A spinning weapon ring is guided by rollers, and each roller needs a fixed upright axle that also ties the robot's lid to its floor. Heights count from the upper face of the bottom plate. A 6 x 15 x 5 mm bearing sits from 15 to 20 mm, with a 0.5 mm shim on it. An M4 nut with an 8 mm barrel presses on the shim, and has its thread from 22.5 to 30.2 mm; the axle must not stand out of it. From below, an M2.5 screw reaches 4.1 mm above the plate's upper face. A printed core surrounds the lowest 5 mm and can be shaped to stop rotation. A hit puts up to 710 N sideways on the bearing, which must come off by hand. The robots are built to a mass limit, and 24 axles are needed a year.

The axle has to resist the nut's tightening torque without a spanner on it. Hexagon bar, 7 mm across flats, gives that almost free: the lowest 5 mm stay hexagonal as a key for the core, as does a collar under the bearing, and the rest is turned.

7075-T6 keeps each axle near 2 g, where steel would weigh about 5.5 g. Twelve of them make that difference worth having.

Above the foot the shank narrows to 5.5 mm, then leaves a 1.5 mm collar whose top, at 15 mm, is the bearing's shoulder. The seat ends at 19.7 mm, below the bearing's upper face, so the shim clamps the inner ring and not the axle. A bearing's bore measures 5.992 to 6.000 mm, so on a seat of 6.00 mm the fit could be 0.008 mm tight, and the bearing wouldn't come off by hand. The seat is therefore turned to between 5.98 and 5.99 mm, and drawn at 5.985 mm, which leaves 0.002 to 0.020 mm of play. The stud is 4 mm and ends at 28.5 mm, inside the nut, with 5.5 mm of full thread engaged. The foot is tapped M2.5 for 5.5 mm, deeper than the screw reaches. A chamfer at the bottom leads the hexagon into its socket.

The part in CadQuery (millimetres):

```python
"""Roller axle."""

import math

import cadquery as cq

Z_BOTTOM = 3  # from the ground to the bottom plate's underside
PLATE_T = 1.5
Z_FLOOR = Z_BOTTOM + PLATE_T
LEAD_IN = 0.3
SCREW_D = 2.5
SCREW_PITCH = 0.45
RING_Z = Z_BOTTOM + 19
ROLLER = (6, 15, 5)  # bore, outside, width
STUD_D = 4
AXLE_FLATS, AXLE_FOOT_H, AXLE_WAIST_D, AXLE_COLLAR_H, AXLE_TAP_L = 7, 5, 5.5, 1.5, 5.5  # the hexagon foot is keyed in the core
AXLE_SHOULDER = RING_Z - ROLLER[2] / 2 - Z_FLOOR
AXLE_L = 28.5
AXLE_SEAT_D = 5.985  # turned to 5.98 to 5.99, so that the bearing comes off by hand


def section(points):
    """The half section (radius, z) of a turned piece."""
    return cq.Workplane("XZ").polyline(points).close()


AXLE_TOP = [(AXLE_FLATS / 2 + 0.7, AXLE_SHOULDER), (AXLE_SEAT_D / 2, AXLE_SHOULDER), (AXLE_SEAT_D / 2, AXLE_SHOULDER + ROLLER[2] - 0.6), (AXLE_SEAT_D / 2 - LEAD_IN, AXLE_SHOULDER + ROLLER[2] - LEAD_IN),
            (STUD_D / 2, AXLE_SHOULDER + ROLLER[2] - LEAD_IN), (STUD_D / 2, AXLE_L - 0.5), (STUD_D / 2 - 0.5, AXLE_L)]
AXLE_FOOT_CHAMFER = 0.6

outside, waist_top = AXLE_TOP[0][0], AXLE_SHOULDER - AXLE_COLLAR_H
turned = section([(0, 0), (outside - AXLE_FOOT_CHAMFER - LEAD_IN, 0), (outside, AXLE_FOOT_CHAMFER + LEAD_IN), (outside, AXLE_FOOT_H), (AXLE_WAIST_D / 2, AXLE_FOOT_H),
                  (AXLE_WAIST_D / 2, waist_top), (outside, waist_top), *AXLE_TOP, (0, AXLE_L)]).revolve(360, (0, 0), (0, 1))

# from hexagon bar; M4 at the top, tapped M2.5 in the foot
axle = (
    cq.Workplane("XY")
    .polygon(6, AXLE_FLATS / math.cos(math.pi / 6))
    .extrude(AXLE_L)
    .intersect(turned)
    .cut(cq.Workplane("XY").circle(SCREW_D / 2).extrude(AXLE_TAP_L))
    .cut(cq.Workplane("XY").circle((SCREW_D - SCREW_PITCH) / 2).extrude(AXLE_TAP_L + 1))
)

result = axle
```
